A spraying drone carries a battery pack on each side of its hub. This piece is the floor under one pack. Datum: the hub's centre, x outward, on the underside of the hub's lower plate.

1. Carry a 6.3 kg pack, 174 x 110 mm, centred at x 338, through a 5 g landing. A 50 mm strap, centred at x 346, runs under the floor and over the pack.
2. Fix under the hub with four M4 screws at x 212.7, y ±53.5 and x 173.9, y ±37.4. The hub plate ends at x 240.
3. Take four 7 mm posts, each with an M3 screw, at x 378 and 431, y ±61. They hold an upper frame.
4. Clear two hose grommets, 18 mm across, at x 166, y ±69.
5. Let rain and spilt spray run off.
6. 300 are needed a year.

The pack hangs well outside its screws, so bending decides the thickness. At 5 g it weighs 309 N, and its centre is 125 mm beyond the outer screws: 39 N·m. Across the two screw holes, 123 mm of 4 mm plate has a section modulus of 328 mm³, which gives 118 MPa even if the upper frame helps with nothing. 6061-T6 yields at about 276 MPa.

The piece is flat, so it is cut from plate, its post holes drilled, and then anodised against spray. It runs from x 166 to 436 and is 132 mm wide, which puts material round all eight screws. The inner corners are cut back by 30 x 20 mm and pass the hose grommets with almost 10 mm to spare. Three slots, 110 x 18 mm, drain the floor under the pack; they lie outboard, where the bending has fallen.

The model, in FreeCAD:

```python
"""Tray floor. Carries its pack as a cantilever from the hub. Its inner corners leave room for the hose grommets.
z counts from the floor's underside; its top, at z 4, lies against the hub's lower plate."""

import math
import FreeCAD as App
import Part
from FreeCAD import Vector

CLEAR = {3: 3.4, 4: 4.5, 5: 5.5, 6: 6.6}


def polar(r, angle):
    return r * math.cos(math.radians(angle)), r * math.sin(math.radians(angle))


def turned(points, angle):
    c, s = polar(1, angle)
    return [(x * c - y * s, x * s + y * c) for x, y in points]


ARM_ANGLES = [22.5 + 45 * k for k in range(8)]
JOINT_R = 257
LOBES = [(x, y) for x in (-40, -82) for y in (-32, 32)]
TRAY_IN = 166
TRAY_OUT = 436
TRAY_HALF = 66
FLOOR_T, TRAY_DRAIN, FLOOR_BEVEL = 4, (110, 18), (30, 20)
TRAY_POSTS = [(x, y) for x in (378, 431) for y in (-61, 61)]
STRAP_X = 346
BLOCK_HOLES = [p for a in ARM_ANGLES for p in turned([(JOINT_R + x, y) for x, y in LOBES], a)]
TRAY_HOLES = [(x, y) for x, y in BLOCK_HOLES if x > TRAY_IN and abs(y) < TRAY_HALF]


def outline(points):
    corners = [Vector(x, y, 0) for x, y in points]
    return Part.Face(Part.makePolygon(corners + corners[:1]))


def slot(length, width, x, y):
    r = width / 2
    h = length / 2 - r
    a, b = Vector(x - h, y - r, 0), Vector(x + h, y - r, 0)
    c, d = Vector(x + h, y + r, 0), Vector(x - h, y + r, 0)
    return Part.Face(Part.Wire([
        Part.LineSegment(a, b).toShape(),
        Part.Arc(b, Vector(x + h + r, y, 0), c).toShape(),
        Part.LineSegment(c, d).toShape(),
        Part.Arc(d, Vector(x - h - r, y, 0), a).toShape(),
    ]))


def drill(z, d, points, depth):
    """Holes that go down from z."""
    return [Part.makeCylinder(d / 2, depth, Vector(x, y, z), Vector(0, 0, -1)) for x, y in points]


along, back = FLOOR_BEVEL
half = [(TRAY_OUT, TRAY_HALF), (TRAY_IN + along, TRAY_HALF), (TRAY_IN, TRAY_HALF - back)]
floor = outline(half + [(x, -y) for x, y in half[::-1]]).extrude(Vector(0, 0, FLOOR_T))
floor = floor.makeFillet(4, [e for e in floor.Edges if e.BoundBox.ZLength > FLOOR_T / 2])

cuts = [slot(*TRAY_DRAIN, STRAP_X + 16, y).extrude(Vector(0, 0, FLOOR_T)) for y in (-32, 0, 32)]
cuts += drill(FLOOR_T, CLEAR[4], TRAY_HOLES, FLOOR_T)
cuts += drill(FLOOR_T, CLEAR[3], TRAY_POSTS, FLOOR_T)

result = floor.cut(cuts)
Part.show(result)
```
